Plant cooling water enters a laboratory test station through its left side. This line leads it to the valve that controls the cooling.

Requirements, measured from the tube's seat in the inlet elbow:
- The seat in the valve's elbow is 192 mm to the right and 65 mm further forward, at the same height.
- Both elbows open toward the rear doors. They are ferrule fittings for 10 mm tube, with nuts 15 mm long that end 12 mm beyond the seat.
- A water tank stands 160 mm behind the inlet seat.
- The water is at up to 6 bar and about 20 °C.
- A fitter must be able to pull the line off both fittings without turning either elbow.
- Bends have a centre-line radius of 25 mm, the only former for this tube size.
- Yearly need: 40.

Since both elbows open to the rear, the line is a flat U with unequal legs, 70 mm at the inlet and 135 mm at the valve. The 65 mm between them is the offset of the two seats. With the nuts undone it moves straight back out of both fittings.

The cross run lies 70 mm behind the inlet seat. After the bend, the short leg keeps 45 mm of straight tube. The fitting holds 12 mm of it, and the remaining 33 mm lets the 15 mm nut slide back. The back of the tube is then 75 mm behind the seat, which leaves 85 mm to the tank, ample for the 12 mm of travel that frees it.

The tube is 10 x 1 in 316L, CNC-bent and passivated, so it needs no paint against plant water. Pressure hardly loads it: 0.6 x 8 / 2 = 2.4 MPa.

The model, in FreeCAD:

```python
"""Coolant inlet tube."""

import FreeCAD as App
import Part
from FreeCAD import Vector
from math import sqrt

X, Y = Vector(1, 0, 0), Vector(0, 1, 0)

PLATE = 3
SKIN = 20  # from the outer faces to the frame
SERVICE_X = SKIN + 5
GAS = 10  # tube diameter
TUBE_WALLS, BEND_RADIUS = {GAS: 1}, {GAS: 25}
ELBOW_RISE, ELBOW_SEAT = 20, 20
PANEL_Y = 540
STANDOFF = 110
PLANT_Y = PANEL_Y + STANDOFF
VALVE_STANDOFF = 45
VALVE_Y = PANEL_Y + VALVE_STANDOFF
CONTROL_VALVES = {"coolant valve": Vector(330, VALVE_Y, 520)}
VALVE_HALF = 35
SERVICE_BODY = 35
SERVICES = {"cooling water in": 520}
LEVEL = 740


def seat(face, port_way, way):
    """Where a tube ends in the elbow on that port."""
    return face + port_way * ELBOW_RISE + way * ELBOW_SEAT


def jumper_path(start, end, level):
    return [start, Vector(start.x, level, start.z), Vector(end.x, level, end.z), end]


def bent_path(points, radius):
    """The centre line, with an arc in each of its square corners."""
    edges = []
    start = points[0]
    for before, corner, after in zip(points, points[1:], points[2:]):
        back = (before - corner).normalize() * radius
        ahead = (after - corner).normalize() * radius
        middle = corner + (back + ahead) * (1 - 1 / sqrt(2))
        edges.append(Part.LineSegment(start, corner + back).toShape())
        edges.append(Part.Arc(corner + back, middle, corner + ahead).toShape())
        start = corner + ahead
    edges.append(Part.LineSegment(start, points[-1]).toShape())
    return Part.Wire(edges)


def swept_tube(path, origin, way, d):
    outer, inner = (
        path.makePipeShell([Part.Wire(Part.Circle(origin, way, radius).toShape())], True, False)
        for radius in (d / 2, d / 2 - TUBE_WALLS[d])
    )
    return outer.cut(inner)


d = GAS
service = Vector(SERVICE_X + PLATE + SERVICE_BODY, PLANT_Y, SERVICES["cooling water in"])
valve = CONTROL_VALVES["coolant valve"] - X * VALVE_HALF
points = jumper_path(seat(service, X, Y), seat(valve, -X, Y), LEVEL)
points = [p - points[0] for p in points]
path = bent_path(points, BEND_RADIUS[d])

result = swept_tube(path, points[0], points[1] - points[0], d)
Part.show(result)
```
